- Locks an uncoupled alternator's rotor during transport, so that it neither drops nor turns. One sits on each side of the shaft, and the fitter removes both with spanners.
- Datum: the shaft's axis. All contact faces lie in one plane, across the shaft.
- Fixed side: two M10 bolts through spacers, 256.1 mm out sideways, 68.6 mm above and below the axis. Each clamps with at least 10 kN.
- Rotor side: one M8 bolt with a 21 mm washer through the coupling discs, 219.1 mm out, level with the axis. It clamps with 22 kN. The discs' own holes are 13.5 mm.
- Stator: the rotor's poles clear it by 2 mm. Its front end lies two thirds of the way from the rear bearing to the discs.
- Load: a 2 g shock puts 4.8 kN on the rotor's front end, thus 2.4 kN vertically on each part.
- Road transport in the open.
- 1,000 a year.

All three bolts clamp in one plane, so a flat plate does the job: 3 mm S355, laser-cut, deburred and zinc-plated, with no bend.

Friction carries the shock. At 0.15 the M8 bolt holds 22 x 0.15 = 3.3 kN against 2.4 kN. It sits 37 mm inside the line of the M10 bolts, which adds a sideways 2.4 x 37 / 137 = 0.65 kN to the 1.2 kN on each. Together that is 1.4 kN, and friction holds 1.5 kN. This margin is thin and still has to be tested.

Should the disc bolt slip all the same, it bears on the plate with 2,400 / (8 x 3) = 100 MPa, which S355 takes easily, but it bears too late. With 13.5 mm holes in the discs and 9 mm in the plate, the discs first drop 2.75 + 0.5 = 3.25 mm. At the stator's front end that is 3.25 x 2 / 3 = 2.2 mm, and the air gap is only 2 mm, so the rotor lands on the stator. Friction alone must hold this joint: the M8 bolt needs its full 22 kN, which takes 35 N m on a torque wrench.

The plate measures 89 x 166 mm. Holes of 11 and 9 mm give the bolts 1 mm of play. At least 8.9 mm of steel remains between a hole and the edge.

The model, in OpenSCAD:

```openscad
// Transit strap.

$fn = 96;

// ISO 273 clearance holes
STRAP_BOLT_CLEAR = 11;  // M10
DISC_BOLT_CLEAR = 9;    // M8

SAE_BOLT_R = 265.1;
DISC_HOLE_R = 438.15 / 2;
STRAP_Y0 = 183;
STRAP_Y1 = 272;
STRAP_H = 166;
STRAP_T = 3;
STRAP_BOLT_Y = SAE_BOLT_R * cos(15);
STRAP_BOLT_Z = SAE_BOLT_R * sin(15);

eps = 0.01;

module rounded(length, width, r) {
    offset(r = r)
        square([length - 2 * r, width - 2 * r], center = true);
}

// Through holes in a plate that stands on z = 0
module drill(places, d, depth) {
    for (p = places)
        translate([p[0], p[1], -eps])
            cylinder(d = d, h = depth + 2 * eps);
}

difference() {
    translate([(STRAP_Y0 + STRAP_Y1) / 2, 0, 0])
        linear_extrude(STRAP_T)
            rounded(STRAP_Y1 - STRAP_Y0, STRAP_H, 2);
    drill([for (k = [-1, 1]) [STRAP_BOLT_Y, k * STRAP_BOLT_Z]], STRAP_BOLT_CLEAR, STRAP_T);
    drill([[DISC_HOLE_R, 0]], DISC_BOLT_CLEAR, STRAP_T);
}
```
